Water and dust must not get in between the plastic casing of a robot's head and the steel plate that it lies on. Six M6 rivet nuts in the casing have flat heads, 13 mm wide and 1.5 thick, that rest on the plate and set the gap. Measured rearward from the plate's front fold, they lie at ±62 mm across at 60 and 248, and ±46 at 433. The casing's floor has an opening that is 132 mm wide from the front to 47, and 100 mm wide from there to 413. At the sides the floor is flat only to ±64 mm, and its rounded edge stands 0.5 higher at ±71.5. The plate is 144 mm wide and 487 long, with rear corners of 66 mm radius. A second seal carries on up the front face from just above the fold. The casing is lifted off for repairs, in a hosed barn at −15 to 40 °C. Supply 300 a year.

The gap is fixed at 1.5 mm by metal, so the seal only has to fill it. I choose closed-cell foam 2 mm thick, which is squeezed by a quarter and soaks up no water. It is self-adhesive, so it stays on the plate when the casing is lifted.

The shape is a U round the opening, laser-cut from flat sheet without a tool. It is 143 mm wide, half a millimetre inside the plate at each side. The sides are 21.5 mm wide and the rear 40. At the front only 5.5 mm is left beside the wider opening. It lies under the casing's rounded edge, so the squeeze falls from a quarter at the opening to nothing at the outside, and this is the place to watch for leaks.

It starts 4 mm behind the fold, clear of the bend. But the seal on the front face starts only above the bend, so on each side of the opening about 4 mm of steel between the two is bare of foam, and hosed water would run in. Longer foam would not cure this, as the casing's rounded edge stands about 4 mm or more off the bend. So each side gets a bead of neutral silicone, about 8 mm high, from 15 mm behind the fold to 20 mm up the face, over the ends of both foams. The casing is wiped with soapy water and screwed down on the wet bead, which takes its shape and stays on the steel when the casing is lifted. A new bead cures for about three days before the head is hosed. The six holes are 15 mm, for the rivet heads to pass through and rest on steel, not on foam. That leaves 1 mm all round. Holes of 13.2 mm would leave only 0.1, and the M6 screws alone have 0.3 of play in the plate's 6.6 mm holes, so a head could land on foam. At the four side rivets 15 mm still leaves 4.5 mm of foam toward the opening and 2 toward the outside. The model below is the foam alone, as the beads are laid when the casing is fitted. The rear corners have a radius of 30 mm to stay on the rounded plate.

The part in OpenSCAD (millimetres):

```openscad
// Head gasket. It lies on the head plate, round the opening in the casing's floor.
//
// The plate's front fold is at y = -353, +y points rearward, and z = 0 is the plate's upper face.

$fn = 96;
eps = 0.01;

SIDES = [1, -1];  // left, right
SEAL_T = 2;
HEAD_SCREWS = [for (p = [[46, 80], [62, -105], [62, -293]], side = SIDES) [side * p[0], p[1]]];
MOUTH_W = 100;
MOUTH_REAR = 60;
MOUTH_R = 7;
NOTCH_W = 132;
NOTCH_Y = -306;
FACE_Y = -353;
FACE_W = 144;

SEAL_X = FACE_W / 2 - 0.5;
SEAL_FRONT = FACE_Y + 4;  // clear of the bend, where a silicone bead on each side joins this seal to the front face's
SEAL_REAR = 100;
SEAL_R = 30;

// Round holes, to be cut from a sketch.
module holes(points, d) {
    for (p = points)
        translate(p) circle(d = d);
}

// The opening in the casing's floor.
module mouth() {
    half = [
        [NOTCH_W / 2, FACE_Y - 25],
        [NOTCH_W / 2, NOTCH_Y],
        [MOUTH_W / 2, NOTCH_Y],
        [MOUTH_W / 2, MOUTH_REAR]
    ];
    offset(r = -MOUTH_R) offset(delta = MOUTH_R)  // inner corners
        offset(r = MOUTH_R) offset(delta = -MOUTH_R)  // outer corners
            polygon(concat(half, [for (i = [3:-1:0]) [-half[i][0], half[i][1]]]));
}

// The seal's outer edge, rounded at the rear.
module seal_outline() {
    hull() {
        translate([-SEAL_X, SEAL_FRONT])
            square([2 * SEAL_X, SEAL_REAR - SEAL_R - SEAL_FRONT]);
        for (side = SIDES)
            translate([side * (SEAL_X - SEAL_R), SEAL_REAR - SEAL_R])
                circle(SEAL_R);
    }
}

module gasket() {
    linear_extrude(SEAL_T)
        difference() {
            seal_outline();
            mouth();
            holes(HEAD_SCREWS, 15);  // 1 mm clear all round the rivet heads
        }
}

gasket();
```
